Two flat cables (9 × 2 mm) cross a robot's bend joint through its turning gearbox, then coil up beside it. This part shields them and starts the coil. It stands still.

Along the axis, from the gearbox's output face, plus toward the cover:
- −53 to −51: fixed plate, hole 18.3 mm; its tongue, 2.7 mm wide, reaches in to radius 7.7 mm and must stop rotation.
- −48 to −1: bore 19 mm, turning at 3,900 rpm.
- 0: output face, bore 24.1 mm.
- 0 to 7: turning bore, 26 mm.
- 8: top of a loose washer, bore 26.4 mm.
- 18.8: cover.

The cables' couplings, 13 and 10 mm thick, pass through singly. The cables join the coil tangentially, 135° counter-clockwise from the tongue, seen from the cover, and wind outward counter-clockwise from there. Smallest bends: inside radius 16 mm where they flex, centre line 8 mm where they lie still. 800 a year.

The narrow place is the 19 mm turning bore. An 18 mm outside clears it by 0.5 mm a side, and a 15.4 mm bore lets the 13 mm coupling through. The wall is 1.3 mm. Acetal slides on the cables and does no harm if it brushes the turning metal.

At the output face the sleeve steps up to a 25.8 mm journal, which runs in the 26 mm bore and is too big to slip into the gearbox. Beyond the washer is a 32 mm head, so the coil never bends tighter than 16 mm. It ends 0.5 mm under the cover.

A slot 4.6 mm wide takes both cables, 4 mm together, from the bore to the head's rim in a half circle of 9.3 mm radius. Its inner wall has a radius of 7 mm, so the inner cable's centre line bends at 8 mm even when it is pulled against that wall. A slot 5 mm wide on a 9.1 mm radius would have the wall at 6.6 mm, and the cable would bend at 7.6 mm: 0.4 mm too tight.

With their flat jackets whole, the cables couldn't get into the slot. They come up the bore lengthwise and leave it sideways, a right angle on edge, and a flat cable doesn't bend on edge. Folded at 45° so that its centre line bends at 8 mm, it would wind half round a 4 mm radius and shift 9 mm sideways. With its own width of 9 mm that takes 18 mm, and the whole bore is 15.4 mm. The cables' designer is asked to leave the flat jacket off both of them for 30 mm at this turn, so that each insulated core bends by itself. At the far end a 3 mm notch fits over the tongue.

The body is turned from rod; slot and notch are milled.

CAD program (build123d, mm):

```python
"""Cable sleeve. Its axis is z, with the cover toward +z and the tongue on +x; the gearbox's output face lies at z = -56."""

import math
from typing import NamedTuple
from build123d import *

LEAD = 0.5  # lead-in chamfer
J5_OUTPUT = -56
J5_BORE = 19
SLEEVE_SEAT_D = 26
FLAT_T = 2
GUARD_Y = -107
GUARD_T = 2
WRIST_INNER = -38
SPOOL_D = 32
SPOOL_ROOM_D = 82
SPOOL_FLOOR = -49
SPOOL_WASHER_T = 1
SPOOL_SLOT = 4.6
SLOT_WALL = 7  # radius of the slot's inner wall: a cable pulled against it bends at 8 on its centre line
SPOOL_EXIT = 225
AXES = {"X": Vector(1, 0, 0), "Y": Vector(0, 1, 0), "Z": Vector(0, 0, 1)}


def paper(axis, level):
    return {"X": Plane.YZ.offset(level), "Y": Plane.XZ.offset(-level), "Z": Plane.XY.offset(level)}[axis]


def polar(radius, angles, at=(0, 0)):
    return [(at[0] + radius * math.cos(math.radians(a)), at[1] + radius * math.sin(math.radians(a))) for a in angles]


class Round(NamedTuple):
    """A circle that an outline runs round; its other points are corners (u, v, radius)."""

    u: float
    v: float
    r: float


def sketch(outline, inset=0):
    """The face inside a counter-clockwise outline of lines and tangent arcs, moved in by inset."""
    if len(outline) == 1:
        return Face(Wire.make_circle(outline[0].r - inset, Plane((outline[0].u, outline[0].v, 0))))
    sides = []
    for a, b in zip(outline, outline[1:] + outline[:1]):
        ra, rb = (p.r if isinstance(p, Round) else 0 for p in (a, b))
        run = Vector(b[0] - a[0], b[1] - a[1])
        normal = run.normalized().rotate(Axis.Z, -math.degrees(math.acos((ra - rb) / run.length)))
        sides.append((normal, normal.dot(Vector(a[0], a[1])) + ra - inset))
    bends = []
    for point, (n0, k0), (n1, k1) in zip(outline, sides[-1:] + sides, sides):
        turn = n0.cross(n1).Z
        if isinstance(point, Round):
            r, centre = point.r - inset, Vector(point.u, point.v)
            middle = n0.rotate(Axis.Z, math.degrees(math.atan2(turn, n0.dot(n1))) % 360 / 2)
        else:
            sign = math.copysign(1, turn)
            r = sign * max(point[2] - sign * inset, 1) if point[2] else 0
            centre = Vector((k0 - r) * n1.Y - (k1 - r) * n0.Y, (k1 - r) * n0.X - (k0 - r) * n1.X) / turn
            middle = (n0 + n1).normalized()
        bends.append((centre + n0 * r, centre + middle * r, centre + n1 * r))
    curves = []
    for bend, after in zip(bends, bends[1:] + bends[:1]):
        if (bend[0] - bend[2]).length > 1e-6:
            curves.append(Edge.make_three_point_arc(*bend))
        if (bend[2] - after[0]).length > 1e-6:
            curves.append(Edge.make_line(bend[2], after[0]))
    return Face(Wire(curves))


def lump(outline, axis, start, end, inset=0, draft=0, edge=0, heel=0, top=None):
    """An outline drawn out along an axis. It narrows toward its end by draft, or runs into the outline top; edge rounds its end and heel its start."""
    with BuildPart() as part:
        first = paper(axis, start) * sketch(outline, inset)
        if draft or top:
            last = paper(axis, end) * sketch(top or outline, inset + abs(end - start) * math.tan(math.radians(draft)))
            loft([first, last], ruled=True)
        else:
            extrude(first, abs(end - start), AXES[axis] * math.copysign(1, end - start))
        for radius, level in ((edge, end), (heel, start)):
            if radius:
                fillet(edges_at(part, axis, level), radius)
    return part.part


def edges_at(part, axis, level):
    return [e for e in part.edges() if all(abs((e @ t).dot(AXES[axis]) - level) < 1e-4 for t in (0, 0.4, 1))]


def pocket(*sizes, place=Location(), **more):
    add(place * lump(*sizes, **more), mode=Mode.SUBTRACT)


def lathe_points(profile):
    """(radius, z) round a turned section, from its corners (diameter, z) and chamfered corners (diameter, z, chamfer)."""
    corners, points = [Vector(p[0] / 2, p[1]) for p in profile], []
    for k, (corner, given) in enumerate(zip(corners, profile)):
        beside = (corners[k - 1], corners[(k + 1) % len(corners)]) if len(given) > 2 else ()
        points += [corner + (other - corner).normalized() * given[2] for other in beside] or [corner]
    return [(p.X, p.Y) for p in points]


def half_section(profile):
    return Face(Wire.make_polygon([(r, 0, z) for r, z in lathe_points(profile)]))


def turned(profile, mode=Mode.ADD):
    revolve(half_section(profile), Axis.Z, mode=mode)


SPRING_R = ((SPOOL_D + 2 * FLAT_T) / 2 + 0.2, (SPOOL_ROOM_D - 2 * FLAT_T) / 2 - 0.2)  # radius midway between the two cables, at the coil's inner and outer ends


def screw_recess(radius, angles, width, at=(0, 0)):
    """A curved slot with round ends: the radius, three angles and centre of its middle line, and its width."""
    outer, inner = polar(radius + width / 2, angles, at), polar(radius - width / 2, angles[::-1], at)
    ends = polar(radius, angles[::2], at)
    tips = [polar(width / 2, [a + side], end)[0] for a, side, end in zip(angles[::2], (-90, 90), ends)]
    arcs = [outer, (outer[2], tips[1], inner[0]), inner, (inner[2], tips[0], outer[0])]
    return Face(Wire([Edge.make_three_point_arc(*arc) for arc in arcs]))


SLEEVE_D, SLEEVE_BORE, SLEEVE_NOTCH = J5_BORE - 1, 15.4, 3
SLEEVE_ENDS, SPOOL_FOOT, JOURNAL_D = (GUARD_Y - GUARD_T - 0.5, WRIST_INNER + 0.3), SPOOL_FLOOR + SPOOL_WASHER_T + 0.1, SLEEVE_SEAT_D - 0.2
CABLE_SLEEVE = [
    (SLEEVE_BORE, SLEEVE_ENDS[0], 0.7), (SLEEVE_D, SLEEVE_ENDS[0], 0.3), (SLEEVE_D, J5_OUTPUT + 0.5), (JOURNAL_D, J5_OUTPUT + 0.5, LEAD), (JOURNAL_D, SPOOL_FOOT),
    (SPOOL_D, SPOOL_FOOT, 0.3), (SPOOL_D, SLEEVE_ENDS[1], LEAD), (SLEEVE_BORE, SLEEVE_ENDS[1], LEAD),
]
SLOT_R, SLOT_CENTRE = SLOT_WALL + SPOOL_SLOT / 2, polar(SPRING_R[0] / 2, [-SPOOL_EXIT])[0]  # the slot curves from the bore into the coil's first turn
SLEEVE_NOTCH_ENDS = [(SLEEVE_BORE / 2 - 2, 0), (SLEEVE_D / 2 + 2, 0)]

with BuildPart() as spool:
    turned(CABLE_SLEEVE)
    extrude(paper("Z", SPOOL_FOOT) * screw_recess(SLOT_R, [180 - SPOOL_EXIT + a for a in (0, 90, 180)], SPOOL_SLOT, SLOT_CENTRE), SLEEVE_ENDS[1] - SPOOL_FOOT, (0, 0, 1), mode=Mode.SUBTRACT)
    pocket([Round(*end, SLEEVE_NOTCH / 2) for end in SLEEVE_NOTCH_ENDS], "Z", SLEEVE_ENDS[0], GUARD_Y + 1)

result = spool.part
```
